A hand-pushed stacker has a load roller at the tip of each of its two legs. Two side pieces per roller carry its axle and join it to the leg. Dimensions count from the axle's centre, which is 37.5 mm above the floor.

- Roller: 75 mm across; its hub is 49 mm long.
- Axle: 20 mm, fixed endways by clips outside the side pieces.
- Leg: steel tube 50 mm wide. Its end is 41 mm behind the axle, and it reaches from 12.5 mm below to 27.5 mm above it.
- A 50 mm wide cross plate closes the front, 43 to 48 mm ahead of the axle and from 9 mm below to 30 mm above.
- A fork comes down to 42.5 mm above the axle.
- Keep at least 15 mm above the floor.
- Load: 2 kN on the roller, shared by two pieces.
- Indoor use; 8,000 pieces a year.

Each piece carries 1 kN from the axle back to the leg, in a plane 27.5 mm from the roller's middle. A flat plate does this, so I laser cut it from 5 mm S235, weld it on and powder coat it with the base.

It is 98 mm long, centred on the axle. The rear end laps 8 mm over the leg's side for the weld, and the front end covers the cross plate. The body reaches from 10 mm below the axle to 31 mm above it, which leaves 11.5 mm under the lowered fork.

At the leg's end the bending is 1,000 x 41 = 41 N·m. On a section 5 x 41 mm that is 29 MPa.

The axle hole is 20.4 mm, so the axle still enters after welding. A straight lower edge at 10 mm would cut into the hole, so a rounded lobe goes down to 18 mm and leaves about 8 mm of steel under it. The lobe stays 19.5 mm above the floor.

The model, in FreeCAD:

```python
"""Wheel cheek."""

import FreeCAD as App
import Part
from FreeCAD import Vector

SHEET = 5
LUG_PLAY = 0.4
AXLE_D = 20
CHEEK_L, CHEEK_Z, CHEEK_LOBE = 98, (-10, 31), 20  # about the axle


def cross_edges(shape):
    """Edges that run through the sheet."""
    return [e for e in shape.Edges if abs(e.CenterOfMass.y) < 1e-6]


(low, high), end = CHEEK_Z, CHEEK_L / 2
outline = [(-end, low), (-24, low), (0, -CHEEK_LOBE), (24, low), (end, low), (end, high), (-end, high)]
points = [Vector(x, -SHEET / 2, z) for x, z in outline]
cheek = Part.Face(Part.makePolygon(points + points[:1])).extrude(Vector(0, SHEET, 0))

corners = [e for e in cross_edges(cheek) if abs(e.CenterOfMass.x + end) < 1e-6]
cheek = cheek.makeFillet(3, corners)
lobe = min(cross_edges(cheek), key=lambda e: e.CenterOfMass.z)
cheek = cheek.makeFillet(24, [lobe])

axle_hole = Part.makeCylinder((AXLE_D + LUG_PLAY) / 2, SHEET + 2, Vector(0, -SHEET / 2 - 1, 0), Vector(0, 1, 0))
cheek = cheek.cut(axle_hole)

result = cheek
Part.show(result)
```
